- Datum: middle of a robot's elbow axis; x along the axis, y rearward, z up the upper arm. This is the rear half of the cover round that joint.
- Joint body inside: 40 mm radius round x, with its bracket from x -5 to 31. Narrower parts run on at both ends: the output to x 38, and the motor, of 33 mm radius, to x -39 with a cable over it.
- Upper arm: a tube of 86 mm diameter ends at z 80 and turns ±160 degrees against the cover.
- Forearm: two prongs of 44 mm radius swing round the elbow axis, outward of x ±28.8. They join below the joint, 44 mm from the axis.
- Inside, a bracket 10 mm thick offers an M3 thread in its rear edge at x 0, y 22, z 56.
- The front cover meets this one at y = 0 and has no other support, so this piece must hold it.
- In plain view; knocks only.
- 100 a year.

The joint body leaves little room, so the drum has a 43 mm radius and a 2.5 mm wall: 0.5 mm clear inside. It is 56 mm wide, which leaves 0.8 mm to each prong.

Above the drum the neck stays about 27 mm in half width until it is past the prongs' 44 mm radius. It then widens to a circle of 84 mm, because the tube turns on it, and ends 0.5 mm below.

One boss stands on the bracket's edge and takes the M3 screw that holds the cover. Two more, at x ±18 and z 60, carry the screws that draw the front half on. All heads sink into wells with 2.5 mm floors. Printed PA12 forms the narrow neck and the bosses in one piece; paint finishes it.

Without ribs, only the grip of the one M3 screw keeps the cover from turning about it. The drum's lowest point lies 99 mm below that screw, so a knock that turns the cover half a degree takes up the 0.8 mm and sets the drum against a prong. So two ribs inside, 4 mm thick, straddle the bracket from z 44 to 72. They reach in to y 12 and no further, because a cable passes through the bracket's middle. With 0.1 mm clear on each side the drum could still move 0.7 mm, and printed PA12 holds only about ±0.3 mm: so the ribs are printed 9.7 mm apart and filed to a push fit on the bracket.

These ribs don't key the front half. Its two screws have 0.25 mm of play in their holes, 18 mm from the middle, so if it slips on them its drum moves 1.4 mm at the lowest point. The front cover's designer is asked for the same two ribs, from y -12 forward, filed to the bracket in the same way.

CAD program (CadQuery, mm):

```python
"""Elbow cover rear."""

import math
import cadquery as cq

WALL = 2.5
ELBOW_DRUM = (43, 28)
ELBOW_NECK = [(79.5, 42, 42, 2), (73, 41.5, 40.5, 2), (66, 35.5, 33.5, 2.3), (59, 29.5, 28, 2.8), (48, 27.2, 27, 3.4), (20, 27, 27, 3.4)]
CLEAR = 3.4
SINK = 6.5
ELBOW_SCREW_Z = 56
ELBOW_PAIRS = [(-18, 60), (18, 60)]
RIB_GAP, RIB_T, RIB_Y, RIB_Z = 9.7, 4, 12, (44, 72)  # printed tight, and filed to a push fit on the 10 mm bracket
FAR = 200


def oval(z, a, b, fullness):
    """A section between an ellipse and a rectangle, in two halves."""
    def point(step):
        t = (step + 1.5) * math.pi / 14
        r = (abs(math.cos(t)) ** fullness + abs(math.sin(t)) ** fullness) ** (-1 / fullness)
        return cq.Vector(a * r * math.cos(t), b * r * math.sin(t), z)

    return cq.Wire.assembleEdges([
        cq.Edge.makeSpline(
            [point(k) for k in range(first, first + 15)],
            tangents=[point(k + 0.5) - point(k - 0.5) for k in (first, first + 14)],
            parameters=list(range(15)),
            scale=False,
        )
        for first in (0, 14)
    ])


def evened(rows, step):
    """Rows at even steps, on curves that pass through the given ones and never overshoot them."""
    steps = [math.hypot(b[0] - a[0], max(abs(b[1] - a[1]), abs(b[2] - a[2]))) for a, b in zip(rows, rows[1:])]
    rates = [[(v - u) / h for u, v in zip(a, b)] for a, b, h in zip(rows, rows[1:], steps)]
    slopes = [rates[0], *([2 * p * q / (p + q) if p * q > 0 else 0 for p, q in zip(a, b)] for a, b in zip(rates, rates[1:])), rates[-1]]
    out, count = [], max(round(sum(steps) / step), 8)
    for i in range(count + 1):
        s, k = i * sum(steps) / count, 0
        while k < len(steps) - 1 and s > steps[k]:
            s, k = s - steps[k], k + 1
        t, h = s / steps[k], steps[k]
        out.append([(1 + 2 * t) * (1 - t) ** 2 * a + t * (1 - t) ** 2 * h * p + t * t * (3 - 2 * t) * b + t * t * (t - 1) * h * q
                    for a, b, p, q in zip(rows[k], rows[k + 1], slopes[k], slopes[k + 1])])
    return out


def thinned(rows, wall):
    """The rows of the room inside a wall; it runs past the first row."""
    out = []
    for k, (z, a, b, fullness) in enumerate(rows):
        before, after = rows[max(k - 1, 0)], rows[min(k + 1, len(rows) - 1)]
        da, db = (wall * math.hypot(1, (after[i] - before[i]) / (after[0] - before[0])) for i in (1, 2))
        out.append((z + 1 if k == 0 and wall else z, a - da, b - db, fullness))
    return out


def elbow_skin(wall=0):
    radius, half = ELBOW_DRUM
    drum = cq.Solid.makeCylinder(radius - wall, 2 * (half + wall), cq.Vector(-half - wall, 0, 0), cq.Vector(1, 0, 0))
    neck = cq.Solid.makeLoft([oval(*row) for row in evened(thinned(ELBOW_NECK, wall), 3.5)])
    return cq.Workplane(obj=drum).union(cq.Workplane(obj=neck))


def posts(spots, y, diameter):
    """Cylinders along +Y from these (x, z) at a level y."""
    return cq.Workplane("XZ", origin=(0, y, 0)).pushPoints(spots).circle(diameter / 2).extrude(-FAR)


def screw_wells(body, spots, y, floor=2.5):
    """Clearance holes through the floors of bosses, with wells for the heads."""
    return body.cut(posts(spots, y - 0.5, CLEAR)).cut(posts(spots, y + floor, SINK))


inside = elbow_skin(1)
spot = [(0, ELBOW_SCREW_Z)]

cover = (
    elbow_skin()
    .cut(elbow_skin(WALL))
    .intersect(cq.Workplane("XY").box(2 * FAR, FAR, 2 * FAR, centered=(True, False, True)))
    .union(posts(ELBOW_PAIRS, 0, 8.4).intersect(inside))
)

for x in (-RIB_GAP / 2 - RIB_T, RIB_GAP / 2):  # ribs that straddle the bracket, so that the cover can't turn about its screw
    rib = cq.Workplane("XY", origin=(x, RIB_Y, RIB_Z[0])).box(RIB_T, FAR, RIB_Z[1] - RIB_Z[0], centered=False)
    cover = cover.union(rib.intersect(inside))

cover = cover.union(posts(spot, 22, 10).intersect(inside))  # wide enough to join the ribs
cover = screw_wells(cover, ELBOW_PAIRS, 0)
cover = screw_wells(cover, spot, 22)

result = cover
```
